- One of four folding arms of a toy quadcopter: carries a motor, guards its rotor, and is a quarter of the ball's skin when folded.
- Datum: centre of its own 42.5 radius skin; X outward, Z up; mm.
- Pin: 1.5, level, X -36.5, Z 15.5, between prongs 9.8 apart.
- Open, it rests on the body's ball: radius 42.5, centre X -61, Z -15.8. Folded 105° down, it stops on a sill 2.3 from the pin, with an arm on each side at 90°.
- A spring 8.6 wide, forked with a gap of 2.8 for the leads, presses outward on it, 2.2 inboard of the pin; it must hold both positions.
- Motor: 8.5 across, axis X 0.8, top Z 40.2, thrust 0.25 N up. Its holder screws on from below at X -17 and -8.5, Z 34.1 and 36.8. The holder's strip, 6.2 wide, covers the leads from the motor to X -32, 2.4 under the skin's outside.
- Two 0.7 leads run from motor top to body.
- Rotor: 53 across at Z 16.6; walls must meet the arm first.
- Push on the tip: 5 N.
- 400,000 a year.

Skin, guard and hinge become one ABS moulding, because at 400,000 a year every joint saved counts. The outline is a ring 57 mm wide, as wide as four can be when they close side by side. Its tip reaches X 28, which is 0.7 mm beyond the blades.

The skin is 1.2 mm thick, with a lip 2.4 mm deep round the opening for stiffness. Toward the hinge it thickens to about 4 mm, since 5 N at the tip makes 0.32 N·m there. The shoulders end on the body's own sphere, so they lie flat on the prongs.

The knuckle is 9.4 mm wide, with 0.2 mm play each side. Two flats, 109 degrees apart, meet in a rounded point. That is 4 degrees more than the fold, so the spring still presses the arm onto its folded stop.

A channel under the spoke and a groove through the knuckle take the leads. Two pads in the cap trap the motor's rim against thrust. Only the 1.7 mm pin bore needs slides, one from each side.

The part in build123d (millimetres):

```python
"""Arm."""

import functools
import math
from build123d import *

def sin(degrees):
    return math.sin(math.radians(degrees))


def cos(degrees):
    return math.cos(math.radians(degrees))


def polar(radius, degrees):
    return radius * cos(degrees), radius * sin(degrees)


BALL_R = 42.5
SPAN = 178
HINGE_CIRCLE = 39.7  # from the ball's centre to each hinge
HINGE_FROM_TOP = 38  # degrees down the body's sphere
HINGE_FROM_POD = 67  # degrees down the arm's sphere
FOLD = HINGE_FROM_TOP + HINGE_FROM_POD
SEAM_Z, HINGE_R = polar(HINGE_CIRCLE, HINGE_FROM_TOP)  # the shells part at the height of the hinges
KNUCKLE_Z, KNUCKLE_X = polar(HINGE_CIRCLE, -HINGE_FROM_POD)
ARM_R, ARM_Z = HINGE_R - KNUCKLE_X, SEAM_Z - KNUCKLE_Z  # centre of an open arm's sphere
DRAFT = 0.7
PILOT_D = 1.1
BOSS_D = 3.0
PIN_RUN_D = 1.7
ARM_WALL = 1.2
LIP_DEPTH, LIP_W = 2.4, 1.0  # stiffening lip round the opening and under the spoke
ROOT_BALL, ROOT_CENTRE = 40.1, (2.7, 0, 1.3)  # the inside lies off centre, so the wall thickens to 3.8 toward the hinge
PETAL = [(-40.6, 7.5), (-37.6, 7.6), (-33.8, 8.2), (-31.3, 8.9), (-28.1, 10.7), (-24.5, 13.6), (-17.3, 20.2), (-12.4, 24.1), (-7.4, 26.8),
         (-2.4, 28.2), (2.6, 28.6), (7.5, 27.9), (12.4, 26.3), (17.3, 23.6), (22.2, 19.0), (25.5, 13.4), (27.4, 6.8), (SPAN / 2 - ARM_R, 0)]
POD_X, POD_R, POD_BLEND = 3.2, 6.4, 116  # the spoke's flank leaves the cap at that angle
OPENING = [(-2.5, 4.5), (-5.3, 3.7), (-9.0, 3.3), (-12.2, 3.5), (-14.9, 4.4), (-16.6, 6.1), (-17.2, 8.6), (-15.9, 12.9), (-13.0, 17.0), (-8.1, 21.1),
           (-3.0, 23.3), (2.3, 24.1), (7.2, 23.8), (12.2, 22.3), (17.2, 19.2), (21.2, 14.6), (24.2, 7.3), (25.1, 0)]
SLOT_X, SLOT_L, SLOT_W, SLOT_Y = -25.3, 7.6, 1.0, (4.1, 6.4)
WINDOW_X, WINDOW_L, WINDOW_W = -1.7, 3.6, 2.8
CHANNEL_W, SPOKE_W, CHANNEL_END = 4.8, 6.6, -33.2
CAP_BORE = 10.7
ARM_BOSSES = [(-17, 34.1), (-8.5, 36.8)]  # x, and the height of the boss's end
KNUCKLE_W, KNUCKLE_PLAY = 9.4, 0.2
CAM_FLAT, CAM_HEEL, HEEL_R = 2.2, 2.3, 2.45  # from the pin
CAM_NOSE = 0.8  # radius of the point in which the two flats meet, 1 mm above them
WIRE_WAY, WIRE_GROOVE, LOBE_GROOVE = 2.2, 1.3, 1.75  # width of the leads' way round the knuckle; its floor beside and under the pin
PRONG_R = 2.6
ROOT_FACE = [(-3, 2.6), (6, 4.2)]  # underside of the thick root, from the pin
MOTOR_D = 8.5
MOTOR_L = 20
MOTOR_X = 0.8  # inboard of the cap's centre, so that the blades stay 0.7 inside the ring's tip
MOTOR_Z = 20.2  # front face of the can
MOTOR_BORE = 8.7
COVER_W = 6.2
COVER_END = -32


def ball(radius, centre=(0, 0, 0)):
    """A sphere whose seam and poles lie clear of the arms."""
    return Solid.make_sphere(radius).rotate(Axis.X, 90).rotate(Axis.Y, 90).translate(centre)


def drafted(sketch, z0, z1, taper=DRAFT):
    """A prism that has the sketch's size at z0 and narrows toward z1."""
    with BuildPart() as prism:
        for face in sketch.faces():
            flat = face if face.normal_at().Z > 0 else -face
            extrude(flat.translate((0, 0, z0)) if z1 > z0 else -flat.translate((0, 0, z0)), amount=abs(z1 - z0), taper=taper)
    return prism.part


def block(x0, x1, y0, y1, z0, z1, taper=DRAFT):
    """A rib or pocket that narrows from z0 toward z1."""
    with BuildSketch() as plan:
        with Locations(((x0 + x1) / 2, (y0 + y1) / 2)):
            Rectangle(abs(x1 - x0), abs(y1 - y0))
    return drafted(plan.sketch, z0, z1, taper)


def post(at, d, z0, z1, taper=DRAFT):
    """A boss or core pin of diameter d at z1 that thickens toward z0."""
    root = d / 2 + abs(z1 - z0) * sin(taper) / cos(taper)
    plane = Plane((*at, z0), z_dir=(0, 0, z1 - z0))
    return Solid.make_cone(root, d / 2, abs(z1 - z0), plane) if taper else Solid.make_cylinder(d / 2, abs(z1 - z0), plane)


def across(points, width):
    """A profile in the XZ plane, width thick."""
    with BuildPart() as prism:
        with BuildSketch(Plane.XZ):
            with BuildLine():
                Polyline(*points, close=True)
            make_face()
        extrude(amount=width / 2, both=True)
    return prism.part


def hinge_rod(x, z, d, length):
    return Solid.make_cylinder(d / 2, length, Plane((x, -length / 2, z), z_dir=(0, 1, 0)))


def petal_cone():
    """The arm's outline carried to the sphere's centre, so that its edge stands square to the skin and the rings close side by side."""
    middle = Plane((0, 0, 0), x_dir=(cos(15), 0, sin(15)), z_dir=(-sin(15), 0, cos(15)))
    half = [middle.to_local_coords(Vector(x, y, math.sqrt(BALL_R**2 - x * x - y * y))) for x, y in PETAL]
    steps = [0]
    for a, b in zip(half, half[1:]):
        steps.append(steps[-1] + (b - a).length)
    steps += [2 * steps[-1] - s for s in steps[-2::-1]]
    rays = half + [Vector(p.X, -p.Y, p.Z) for p in half[-2::-1]]
    wires = []
    for height in (14, BALL_R + 3):
        points = [middle.from_local_coords(p * (height / p.Z)) for p in rays]
        wires.append(Wire([Edge.make_spline(points, parameters=steps), Edge.make_line(points[-1], points[0])]))
    return Solid.make_loft(wires, ruled=True)


def opening_outline(grow, z):
    """The opening between ring, spoke and cap, wider by grow all round."""
    start = Vector(POD_X, 0) + Vector(*polar(POD_R, POD_BLEND))
    half = [start, *(Vector(*p) for p in OPENING)]
    ways = [Vector(*polar(1, POD_BLEND + 90)), *((b - a).normalized() + (c - b).normalized() for a, b, c in zip(half, half[1:], half[2:])), Vector(0, -1)]
    half = [p + Vector(-w.Y, w.X).normalized() * grow + Vector(0, 0, z) for p, w in zip(half, ways)]
    points = half + [Vector(p.X, -p.Y, z) for p in half[-2::-1]]
    edge = Edge.make_spline(points, [ways[0], Vector(-ways[0].X, ways[0].Y)], scale=False)
    return Wire([edge, Edge.make_three_point_arc(points[-1], (POD_X + POD_R - grow, 0, z), points[0])])


def opening(grow=0.0, taper=DRAFT):
    """Its walls lean out toward the underside."""
    low, level, high = 27, 36, BALL_R + 1
    return Solid.make_loft([opening_outline(grow + (level - z) * sin(taper), z) for z in (low, high)], ruled=True)


def cam_point(flat, radius, normal, side):
    """Where the flat that faces that way ends on a circle about the pin."""
    x, z = polar(radius, normal + side * math.degrees(math.acos(flat / radius)))
    return KNUCKLE_X + x, KNUCKLE_Z + z


def knuckle():
    """Two flats, a fold apart, that meet in the detent's point, and the heel that ends the fold."""
    open_flat, heel, rise = 180.7, -1, 14
    folded_flat = open_flat + FOLD + 4  # a little further, so that the leaf keeps the arm on both stops
    nose = Vector(KNUCKLE_X, KNUCKLE_Z) + Vector(*polar((CAM_FLAT - CAM_NOSE) / cos((folded_flat - open_flat) / 2), (open_flat + folded_flat) / 2))
    lobe = [nose + Vector(*polar(CAM_NOSE, normal)) for normal in (open_flat, folded_flat)]
    corner = cam_point(CAM_FLAT, HEEL_R, folded_flat, 1), cam_point(CAM_HEEL, HEEL_R, heel, -1)
    with BuildPart() as cam:
        with BuildSketch(Plane.XZ):
            with BuildLine():
                flat = PolarLine(lobe[0], rise, open_flat - 90)
                RadiusArc(*lobe, -CAM_NOSE)
                Line(lobe[1], corner[0])
                RadiusArc(*corner, -HEEL_R)
                back = PolarLine(corner[1], rise, heel + 90)
                Line(back @ 1, flat @ 1)
            make_face()
        extrude(amount=KNUCKLE_W, both=True)
        side = KNUCKLE_W / 2 + rise * sin(DRAFT) / 2
        add(block(KNUCKLE_X - 5, KNUCKLE_X + 5, -side, side, KNUCKLE_Z + rise - 2, KNUCKLE_Z - 4), mode=Mode.INTERSECT)
        add(ball(BALL_R), mode=Mode.INTERSECT)
    return cam.part


def arm_relief():
    """What is cored out under the skin, outside the lip and the spoke."""
    with BuildPart() as relief:
        add(ball(BALL_R - ARM_WALL))
        add(opening(LIP_W, -DRAFT), mode=Mode.SUBTRACT)
        add(block(-BALL_R, -8, -SPOKE_W / 2 - 0.1, SPOKE_W / 2 + 0.1, BALL_R, 10, 0.5), mode=Mode.SUBTRACT)
        add(block(-9, 14, -9, 9, BALL_R, 10), mode=Mode.SUBTRACT)
    return relief.part


def arm_hollow():
    """All that lies under the arm: it leaves a wall that thickens toward the root."""
    with BuildPart() as hollow:
        add(ball(BALL_R - LIP_DEPTH))
        add(arm_relief())
        add(ball(ROOT_BALL, ROOT_CENTRE), mode=Mode.INTERSECT)
    return hollow.part


def sill_relief():
    """The thick root stops short of the body's rim, round which it folds."""
    with BuildPart() as relief:
        face = [(KNUCKLE_X + x, KNUCKLE_Z + z) for x, z in ROOT_FACE]
        add(across([(face[0][0], KNUCKLE_Z - 4), *face, (face[1][0], KNUCKLE_Z - 4)], 30))
        add(ball(BALL_R - ARM_WALL), mode=Mode.INTERSECT)
    return relief.part


def cover_bed():
    """The wire cover lies let into the thick root; beside the slots its bed runs out into them."""
    with BuildPart() as bed:
        add(block(COVER_END - 0.3, SLOT_X, -COVER_W / 2 - 0.3, COVER_W / 2 + 0.3, KNUCKLE_Z, BALL_R, 0.5))
        add(block(SLOT_X - SLOT_L / 2 + 0.2, -12, -SLOT_Y[0] - 0.1, SLOT_Y[0] + 0.1, KNUCKLE_Z, BALL_R, 0.5))
        add(ball(BALL_R - LIP_DEPTH), mode=Mode.INTERSECT)
    return bed.part


def wire_channel():
    with BuildPart() as channel:
        add(block(CHANNEL_END, POD_X, -CHANNEL_W / 2 - 0.15, CHANNEL_W / 2 + 0.15, KNUCKLE_Z, BALL_R, 0.5))
        add(block(KNUCKLE_X + WIRE_GROOVE, CHANNEL_END + 2, -WIRE_WAY / 2, WIRE_WAY / 2, KNUCKLE_Z - 4, 30, 0.5))
        add(block(KNUCKLE_X - 4, KNUCKLE_X + 2, -WIRE_WAY / 2, WIRE_WAY / 2, KNUCKLE_Z - 4, KNUCKLE_Z - LOBE_GROOVE, 0.5))
        add(post((POD_X, 0), CAP_BORE, 37, BALL_R, 0))
        add(post((MOTOR_X, 0), MOTOR_BORE + 0.1, 37, BALL_R, 0))
        add(ball(BALL_R - ARM_WALL), mode=Mode.INTERSECT)
        add([post((x, 0), BOSS_D - 0.1, BALL_R, z - 5, 0) for x, z in ARM_BOSSES], mode=Mode.SUBTRACT)
        for side in (1, -1):  # pads that trap the motor's rim
            add(block(MOTOR_X - 0.6, MOTOR_X + 0.6, side * (MOTOR_D / 2 - 1.3), side * CAP_BORE / 2, BALL_R, MOTOR_Z + MOTOR_L + 0.02, 0), mode=Mode.SUBTRACT)
    return channel.part


@functools.cache
def make_arm():
    with BuildPart() as arm:
        add(ball(BALL_R))
        add(petal_cone(), mode=Mode.INTERSECT)
        add(arm_hollow(), mode=Mode.SUBTRACT)
        add(cover_bed(), mode=Mode.SUBTRACT)
        add(sill_relief(), mode=Mode.SUBTRACT)
        add(opening(), mode=Mode.SUBTRACT)
        # The shoulders end on the body's own sphere: open, they lie on its prongs and carry the thrust.
        add(ball(BALL_R + 0.02, (-ARM_R, 0, -ARM_Z)), mode=Mode.SUBTRACT)
        add(hinge_rod(KNUCKLE_X, KNUCKLE_Z, 2 * (PRONG_R + KNUCKLE_PLAY), 30), mode=Mode.SUBTRACT)
        add(knuckle())
        add(wire_channel(), mode=Mode.SUBTRACT)
        for x, z in ARM_BOSSES:
            add(post((x, 0), BOSS_D - 0.2, z + 3.6, z))
            add(post((x, 0), PILOT_D - 0.05, z, z + 3.7, 0.6), mode=Mode.SUBTRACT)
        add(hinge_rod(KNUCKLE_X, KNUCKLE_Z, PIN_RUN_D, KNUCKLE_W + 0.4), mode=Mode.SUBTRACT)
        with BuildSketch(mode=Mode.PRIVATE) as slots:
            with Locations(*[(SLOT_X, side * y) for y in SLOT_Y for side in (1, -1)]):
                SlotOverall(SLOT_L + 0.17, SLOT_W + 0.17)
        add(drafted(slots.sketch, 23, 38, 0.5), mode=Mode.SUBTRACT)
        with BuildSketch(Plane.XY.offset(BALL_R - 2)):
            with Locations((WINDOW_X, 0)):
                RectangleRounded(WINDOW_L, WINDOW_W, 0.5)
        extrude(amount=3, mode=Mode.SUBTRACT)
    return arm.part


result = make_arm()
```
